Each skid of a drone's landing gear stands on two of these, one at either end of a 25 mm carbon tube with open ends and 1 mm walls. A metal joint at the skid's middle reaches 14.25 mm from the tube's axis and must stay off the ground. A hard landing puts about 100 N on each end, partly sideways. The part has to seal the tube, go on by hand and stay on in wet grass and mud. With four to a drone, 800 are needed a year.

A soft cap can seal, grip and cushion in one piece, so I mould it in EPDM, which stands weather. At 800 a year a simple mould pays.

The bore is 24.2 mm, 0.8 mm under the tube, and holds by stretch. Twelve small ribs, 20 mm long and 0.3 mm high at the floor, falling to 0.15 mm towards the mouth, press through a film of water. A lead-in at the mouth helps it on. The tube goes 24 mm deep, onto a 4 mm floor.

Outside, the cap tapers from 34 mm at the closed end to 28 mm at the mouth. It stands on its widest ring, 16.8 mm from the axis, which keeps the joint about 2.5 mm off flat ground while no load is on it. The mould parts at that ring.

In a hard landing less is left. From the joint's end to that ring the tube stands free for 223 mm, and 100 N bends it by about 1 mm, taking 70 GPa for the carbon. So the rubber may give 1.5 mm at most before the joint touches. I have not worked out how far it gives: a first cap, pressed on its ring with 100 N, has to show it.

The model, in CadQuery:

```python
"""Skid cap."""

import cadquery as cq

SKID_D = 25
LEAD_IN = 0.5
CAP_L, CAP_MOUTH_D, CAP_END_D, CAP_EDGE_R = 28, 28, 34, 2
CAP_FLOOR, CAP_SQUEEZE = 4, 0.8
CAP_RIBS, CAP_RIB_R, CAP_RIB_H, CAP_RIB_L = 12, 1, 0.3, 20  # they grip when wet

bore = (SKID_D - CAP_SQUEEZE) / 2
cap = (
    cq.Workplane("XZ")
    .polyline([
        (0, 0),
        (CAP_END_D / 2, 0),
        (CAP_MOUTH_D / 2, CAP_L),
        (bore + LEAD_IN, CAP_L),
        (bore, CAP_L - 2 * LEAD_IN),
        (bore, CAP_FLOOR),
        (0, CAP_FLOOR),
    ])
    .close()
    .revolve(360, (0, 0, 0), (0, 1, 0))
    .faces("<Z")
    .edges()
    .fillet(CAP_EDGE_R)
)

rib = cq.Solid.makeCone(CAP_RIB_R, CAP_RIB_R - CAP_RIB_H / 2, CAP_RIB_L)
ribs = (
    cq.Workplane("XY", origin=(0, 0, CAP_FLOOR))
    .polarArray(bore + CAP_RIB_R - CAP_RIB_H, 0, 360, CAP_RIBS)
    .eachpoint(lambda loc: rib.moved(loc), True)
)

result = cap.union(ribs)
```
